Servo lid with mounting ears. Datum: middle of the lower face, y toward the output, z up. It sits on a 29 x 13 deck, whose lips, 6.6 wide and 0.7 high, enter with outer faces at y = ±13.45.

Bearing 6 x 10 x 3 at y = 7.3, top at z = 10: 120 N sideways; only its outer ring may touch. Hold the pins' tips: 1.5 at y = 0.4, z = 8.4; 1.0 at y = -5.6, z = 7.8. Gears reach z = 6; one is 9.8 across at y = 0.4, z = 4.35 to 5.85.

The output gear, radius 5.43, has a lug 2 wide, z = 4 to 5.8, pointing to +y. Stop it at 90 degrees each way against 0.54 N m. Its shaft has a collar, 6.4 across, that turns at z = 6.1 to 6.9 and must run clear.

M1.4 screws at (±5, ±12.8), heads 2.2: 14 long at the far end, 16 at the output, into threads from z = -3.5. Tray face z = 1.5; 4 mm rubber grommets at y = ±17.5. A label, 0.1 thick, 7.1 long and narrowing from 10.7 to 7.7, lies sunk in the roof. 20,000 yearly.

Ears, bearing seat, pin sockets and stops in one piece at this volume mean a moulding. PA6-GF30 gives the stiffness, and the sockets are reamed after moulding.

The bearing seat is 9.93, a press fit, and opens upward. Its ledge is relieved to 8.8, so only the outer ring rests on it. The boss round it uses the body's full 13 mm width.

The ceiling is at z = 6.1, just above the gears, with sockets going up from it. The 1.5 pin's socket ends above the low roof at z = 7.9, so the roof rises to 9.4 there. Between the bosses the ceiling is cored up to z = 6.9, 1 mm under the low roof.

Two posts back on the side walls, with flat faces 1 mm behind the output axis. The lug meets them squarely at 90 degrees, at 41 MPa.

The ears are 2 thick with upright ribs along both edges. Their 4.1 holes open to the tips by slots, so the rubber grommets slide in.

The part in CadQuery (millimetres):

```python
"""Top cover. With stock, as it is moulded, before the pins' sockets are reamed."""

import math
import cadquery as cq

LENGTH, WIDTH, CORNER = 29, 13, 1
COVER_Z = 20.5
BOSS_Z = 30.5
SIDE_WALL, END_WALL, FLOOR = 0.8, 1, 1
DRAFT, EDGE, LEAD_IN, DRILL_POINT = 0.5, 0.25, 0.15, 0.3
SCREW_X, SCREW_Y = 5, 12.8
RECESS_R = 1.45
LOW_SEAT_Z, HIGH_SEAT_Z = 27.1, 29.5
POST_R = 1.65
CORNERS = [(sx * SCREW_X, sy * SCREW_Y) for sy in (-1, 1) for sx in (-1, 1)]
TAB_Z, TAB_T, TAB_SPAN, TAB_CORNER = 22, 2, 39, 1.8
MOUNT_PITCH, MOUNT_HOLE, MOUNT_SLOT = 35, 4.1, 3.3
RIB_Z, RIB_W, RIB_L, RIB_LEAN = 25.8, 1.35, 3.2, 8
ROOF_Z, BOSS_R, BOSS_BLEND, COVER_DRAFT, COVER_EDGE = 28.4, 7, 4, 1, 0.35
HUMP_Z, HUMP_TOP, HUMP_FOOT, HUMP_KNEE_Y, HUMP_TOE_Y, HUMP_BLEND, HUMP_EDGE = 29.9, 8.2, 12, -2.4, -11.2, 12, 1
HUMP_SLOPE = math.degrees(math.atan2(HUMP_Z - ROOF_Z, HUMP_KNEE_Y - HUMP_TOE_Y))
LABEL_FROM, LABEL_L, LABEL_FOOT, LABEL_TOP, LABEL_CORNER = 0.6, 7.1, 10.7, 7.7, 0.9
LABEL_GAP = 0.2
LABEL_RECESS = 0.15
CEILING_Z, LEDGE_HOLE, LEDGE_RELIEF, SOCKET_BOSS = 26.6, 6.8, 8.8, 3
CORING_Y, CORING_L, SEAT_WALL, LEDGE_STEP, COVER_HOLE = -10.8, 14.5, 1.2, 0.1, 1.75
# gears: module, teeth, shift, addendum
PINION_2, WHEEL_3 = (0.25, 10, 0.4, 0.9), (0.25, 38, -0.4, 1)
PINION_3, OUTPUT_WHEEL = (0.3, 11, 0.4, 0.9), (0.3, 35, -0.4, 1)
TIP_ROOM = 0.2


def centres(a, b):
    module, teeth = a[:2]
    return module * (teeth + b[1]) / 2


def tip_d(gear):
    module, teeth, shift, addendum = gear
    return module * (teeth + 2 * (shift + addendum))


OUTPUT_Y = 7.3
MIDDLE_Y = OUTPUT_Y - centres(PINION_3, OUTPUT_WHEEL)
END_Y = MIDDLE_Y - centres(PINION_2, WHEEL_3)
MOTOR_Z = 16.5
MIDDLE_PIN, MIDDLE_PIN_L, MIDDLE_PIN_Z = 1.5, 12.4, MOTOR_Z
END_PIN, END_PIN_L, END_PIN_Z = 1, 7.8, 20.5
SOCKET_PLAY = 0.005
SOCKET_LEAD_IN = 0.25
END_PLAY = 0.1
RING_PRESS = 0.07
COVER_SOCKETS = [(y, d + SOCKET_PLAY, CEILING_Z, top + END_PLAY - CEILING_Z)
                 for y, d, top in ((MIDDLE_Y, MIDDLE_PIN, MIDDLE_PIN_Z + MIDDLE_PIN_L), (END_Y, END_PIN, END_PIN_Z + END_PIN_L))]
LUG_W = 2
STOP_POST = 2.6
STOP_POST_Z = 24.75
UPPER_OUTSIDE, UPPER_WIDTH = 10, 3
UPPER_Z = BOSS_Z - UPPER_WIDTH
INNER_R = 0.4


def rounded(width, length, radius):
    return cq.Sketch().rect(width, length).vertices().fillet(radius).reset()


def at(z, x=0, y=0):
    return cq.Workplane("XY", origin=(x, y, z))


def flared(base, width, length, height, lean):
    """A block that widens upward, with all four sides leaning outward."""
    grow = 2 * height * math.tan(math.radians(lean))
    return base.rect(width, length).workplane(offset=height).rect(width + grow, length + grow).loft()


def beyond_corners(reach):
    """Centres of the squares in the corners of the body that reach so far inward of their screws."""
    return [(x + math.copysign(reach, x), y + math.copysign(reach, y)) for x, y in CORNERS]


def room(side_wall, end_wall):
    """The inside of a case part, between its walls and corner posts."""
    return (
        cq.Sketch()
        .rect(WIDTH - 2 * side_wall, LENGTH - 2 * end_wall)
        .push(beyond_corners(POST_R))
        .rect(4 * POST_R, 4 * POST_R, mode="s")
        .reset()
        .vertices(">X or <X or >Y or <Y")
        .fillet(INNER_R)
        .reset()
        .vertices(cq.selectors.BoxSelector((-SCREW_X, -SCREW_Y, -1), (SCREW_X, SCREW_Y, 1)))
        .fillet(POST_R)
        .reset()
    )


def polar(radius, degrees):
    return radius * math.cos(math.radians(degrees)), radius * math.sin(math.radians(degrees))


def turned(profile):
    """A round piece, from its half section (radius, height)."""
    return cq.Workplane("XZ").polyline(profile).close().revolve(360, (0, 0, 0), (0, 1, 0))


def socket(d, depth, stock=0.0, lead_in=LEAD_IN):
    """A reamed hole down from z = 0, with its lead-in and drill point; with stock, as it is moulded."""
    r = d / 2 - stock
    return turned([(0, 0), (d / 2 + lead_in, 0), (r, -lead_in - stock), (r, -depth), (0, -depth - DRILL_POINT * 2 * r)])


def slope_plane():
    """The sloping roof, from its toe upward."""
    return cq.Plane(origin=(0, HUMP_TOE_Y, ROOF_Z - COVER_Z), xDir=(1, 0, 0), normal=(0, *polar(1, 90 + HUMP_SLOPE)))


def label_outline(grow=0.0):
    foot, top, near, far = LABEL_FOOT / 2 + grow, LABEL_TOP / 2 + grow, LABEL_FROM - grow, LABEL_FROM + LABEL_L + grow
    return (
        cq.Sketch()
        .polygon([(-foot, near), (foot, near), (top, far), (-top, far), (-foot, near)])
        .vertices()
        .fillet(LABEL_CORNER + grow)
        .reset()
    )


stock = 0.0

tab, roof, boss, hump, ceiling = (z - COVER_Z for z in (TAB_Z, ROOF_Z, BOSS_Z, HUMP_Z, CEILING_Z))
outline = rounded(WIDTH, LENGTH, CORNER)

# mounting tabs, with their ribs and open slots
rib_gap = flared(at(tab + TAB_T), WIDTH - 2 * RIB_W, 2 * TAB_SPAN, RIB_Z - TAB_Z, 2 * DRAFT)
end_y = (LENGTH + 2 * RIB_L + WIDTH) / 2
near_end, far_end = (flared(at(tab + TAB_T, y=y), 2 * WIDTH, WIDTH, RIB_Z - TAB_Z, RIB_LEAN) for y in (-end_y, end_y))
slot_plane = cq.Plane(origin=(0, MOUNT_PITCH / 2, tab), xDir=(0, 1, 0), normal=(0, 0, 1))
mount_slot = (
    cq.Workplane(slot_plane)
    .circle(MOUNT_HOLE / 2)
    .extrude(TAB_T + EDGE, taper=-DRAFT)
    .union(
        cq.Workplane(slot_plane)
        .center(MOUNT_HOLE / 2, 0)
        .rect(MOUNT_HOLE, MOUNT_SLOT)
        .extrude(TAB_T + EDGE, taper=-DRAFT)
    )
)
tabs = (
    at(tab)
    .placeSketch(rounded(WIDTH, TAB_SPAN, TAB_CORNER))
    .extrude(RIB_Z - TAB_Z, taper=COVER_DRAFT)
    .cut(rib_gap)
    .cut(near_end)
    .cut(far_end)
    .cut(mount_slot)
    .cut(mount_slot.rotate((0, 0, 0), (0, 0, 1), 180))
    .faces(">Z")
    .edges()
    .fillet(EDGE)
)
upper = [edge for edge in tabs.edges().vals() if abs(edge.Center().z - tab - TAB_T) < 0.01]
tabs = tabs.newObject(
    [edge for edge in upper if abs(edge.Center().x) < MOUNT_HOLE / 2 or abs(edge.Center().y) > LENGTH / 2 + RIB_L + 0.1]
).fillet(EDGE)

side = (
    cq.Workplane("YZ")
    .polyline([(HUMP_TOE_Y, roof), (OUTPUT_Y, roof), (OUTPUT_Y, hump), (HUMP_KNEE_Y, hump)])
    .close()
    .extrude(WIDTH, both=True)
    .faces(">Z")
    .edges("<Y")
    .fillet(HUMP_BLEND)
)
front = (
    cq.Workplane("XZ")
    .polyline([(-HUMP_FOOT / 2, roof), (HUMP_FOOT / 2, roof), (HUMP_TOP / 2, hump), (-HUMP_TOP / 2, hump)])
    .close()
    .extrude(LENGTH, both=True)
    .faces(">Z")
    .edges("|Y")
    .fillet(HUMP_EDGE)
)
gear_roof = side.intersect(front)

# the boss is round toward the gears, and blends into the side walls
wall_x, wall_y = WIDTH / 2, LENGTH / 2
blend_x = wall_x - BOSS_BLEND
blend_drop = math.sqrt((BOSS_R - BOSS_BLEND) ** 2 - blend_x**2)
blend_y = OUTPUT_Y - blend_drop
round_x = blend_x * BOSS_R / (BOSS_R - BOSS_BLEND)
round_y = OUTPUT_Y - blend_drop * BOSS_R / (BOSS_R - BOSS_BLEND)
bearing_boss = (
    at(tab)
    .moveTo(wall_x, blend_y)
    .lineTo(wall_x, wall_y - CORNER)
    .tangentArcPoint((wall_x - CORNER, wall_y), relative=False)
    .lineTo(CORNER - wall_x, wall_y)
    .tangentArcPoint((-wall_x, wall_y - CORNER), relative=False)
    .lineTo(-wall_x, blend_y)
    .tangentArcPoint((-round_x, round_y), relative=False)
    .threePointArc((0, OUTPUT_Y - BOSS_R), (round_x, round_y))
    .tangentArcPoint((wall_x, blend_y), relative=False)
    .close()
    .extrude(boss - tab, taper=COVER_DRAFT)
    .faces(">Z")
    .edges()
    .fillet(COVER_EDGE)
)

gear_room = at(0).placeSketch(room(SIDE_WALL, END_WALL)).extrude(ceiling, taper=DRAFT)

cover = (
    at(tab)
    .placeSketch(outline)
    .extrude(roof - tab, taper=COVER_DRAFT)
    .faces(">Z")
    .edges()
    .fillet(COVER_EDGE)
    .union(at(0).placeSketch(outline).extrude(tab))
    .union(tabs)
    .union(bearing_boss)
    .union(gear_roof)
    .cut(cq.Workplane(slope_plane()).placeSketch(label_outline(LABEL_GAP)).extrude(LABEL_RECESS, both=True))
)
for x, y in beyond_corners(RECESS_R):
    seat = HIGH_SEAT_Z if y > 0 else LOW_SEAT_Z
    recess = rounded(4 * RECESS_R, 4 * RECESS_R, RECESS_R)
    cover = cover.cut(at(seat - COVER_Z, x, y).placeSketch(recess).extrude(2, taper=-2 * DRAFT))

# gear room, with a cored roof, two socket bosses and two stop posts
coring_h = roof - FLOOR - ceiling
coring = (
    at(ceiling, y=CORING_Y)
    .box(WIDTH - 2 * END_WALL, CORING_L, coring_h, centered=(True, False, False))
    .edges("|Z")
    .fillet(INNER_R)
    .cut(at(ceiling, y=OUTPUT_Y).circle(UPPER_OUTSIDE / 2 + SEAT_WALL).extrude(coring_h))
    .cut(at(ceiling, y=MIDDLE_Y).circle(SOCKET_BOSS / 2).extrude(coring_h))
    .cut(at(ceiling, y=END_Y).circle(SOCKET_BOSS / 2).extrude(coring_h))
)
# each post meets the lug with a flat face, and backs on the side wall
post_y, post_z, post_h = OUTPUT_Y - LUG_W / 2 - STOP_POST / 2, STOP_POST_Z - COVER_Z, CEILING_Z - STOP_POST_Z
stop_posts = (
    at(post_z, y=post_y)
    .rect(WIDTH - SIDE_WALL, STOP_POST)
    .extrude(post_h)
    .cut(at(post_z, y=post_y).rect(LEDGE_HOLE, 2 * STOP_POST).extrude(post_h))
    .cut(at(post_z, y=MIDDLE_Y).circle(tip_d(WHEEL_3) / 2 + TIP_ROOM).extrude(post_h))
)
cover = cover.cut(gear_room).cut(coring).union(stop_posts)

# bearing seat; its ledge bears the outer ring only
seat, ledge = (UPPER_OUTSIDE - RING_PRESS) / 2, UPPER_Z - COVER_Z
bearing_seat = turned([(0, 0), (LEDGE_HOLE / 2, 0), (LEDGE_HOLE / 2, ledge - LEDGE_STEP), (LEDGE_RELIEF / 2, ledge - LEDGE_STEP), (LEDGE_RELIEF / 2, ledge),
                       (seat, ledge), (seat, boss - LEAD_IN), (seat + LEAD_IN, boss), (0, boss)])
cover = cover.cut(bearing_seat.translate((0, OUTPUT_Y, 0)))
for y, d, z, depth in COVER_SOCKETS:
    upward = socket(d, depth, stock, SOCKET_LEAD_IN).rotate((0, 0, 0), (1, 0, 0), 180)  # these holes enter from below
    cover = cover.cut(upward.translate((0, y, z - COVER_Z)))
cover = cover.cut(at(0).pushPoints(CORNERS).circle(COVER_HOLE / 2).extrude(boss, taper=DRAFT))

result = cover
```
